- Holds one end of a steering cylinder on an articulated tunnel machine. Lugs work in pairs, one above and one below the cylinder's eye.
- Datum is the pin's axis. The frame's bulkhead, a flat steel plate, lies 90 mm behind it.
- The cylinder's eye is 60 mm wide and 90 mm across, on a 40 mm pin.
- The pin's head is 88 mm across and lies on the upper lug. One M10 screw, 33 mm from the axis towards the bulkhead, keeps it from turning.
- The cylinder pushes with up to 146 kN, shared by the pair, and swings 20° to either side.
- Mud and water; 320 a year.

Each lug takes 73 kN. I cut it from 25.4 mm S355 plate, which welds straight to the bulkhead, and one shape serves above and below.

The eye has a 55 mm radius round the 40 mm bore. That leaves 70 x 25.4 mm beside the pin, 41 MPa, and a bearing pressure of 72 MPa. It also carries the whole pin head.

The sides run out to a base 170 mm wide, because the cylinder pulls sideways at lock. 73 kN at 20° puts 25 kN on a 90 mm lever; bending and direct load together come to about 34 MPa at the weld.

Plasma cutting gives the outline. The eye is bored after welding, in line with its partner, since welding would pull finished bores apart. The M10 thread sits 8 mm clear of the bore.

CAD program (build123d, mm):

```python
"""Steering lug."""

import math
from collections import namedtuple
from functools import cache
from build123d import *

T25 = 25.4


def polar(r, angle, centre=(0, 0)):
    return centre[0] + r * math.cos(math.radians(angle)), centre[1] + r * math.sin(math.radians(angle))


Pin = namedtuple("Pin", "d head_d head_t screw screws")  # flanged pivot pin and its keeper screws
STEER_PIN = Pin(40, 88, 10, 10, [(-33, 0)])
HINGE_REACH = 660
STEER_Y = 570
CUT = Mode.SUBTRACT


def discs(d, points, z0, z1, plane=Plane.XY, mode=Mode.ADD):
    with BuildSketch(plane.offset(z0)) as sketch:
        with Locations(*points):
            Circle(d / 2)
    extrude(sketch.sketch, z1 - z0, dir=plane.z_dir, mode=mode)


def holes(d, points=((0, 0),), z0=-1000, z1=1000, plane=Plane.XY):
    discs(d, points, z0, z1, plane, CUT)


def lug(radius, reach, half, t):
    """An eye round the origin, on a base that lies reach behind it."""
    tip = polar(radius, math.degrees(math.atan2(half, -reach) - math.acos(radius / math.hypot(reach, half))))
    with BuildSketch() as sketch:
        with BuildLine():
            Polyline(tip, (-reach, half), (-reach, -half), (tip[0], -tip[1]))
            ThreePointArc((tip[0], -tip[1]), (radius, 0), tip)
        make_face()
    extrude(sketch.sketch, t, dir=(0, 0, 1))


def pin_lug(pin, radius, reach, half, t):
    with BuildPart() as piece:
        lug(radius, reach, half, t)
        holes(pin.d)
        holes(pin.screw, pin.screws)
    return piece.part


@cache
def make_steering_lug():
    return pin_lug(STEER_PIN, 55, HINGE_REACH - STEER_Y, 85, T25)


result = make_steering_lug()
```
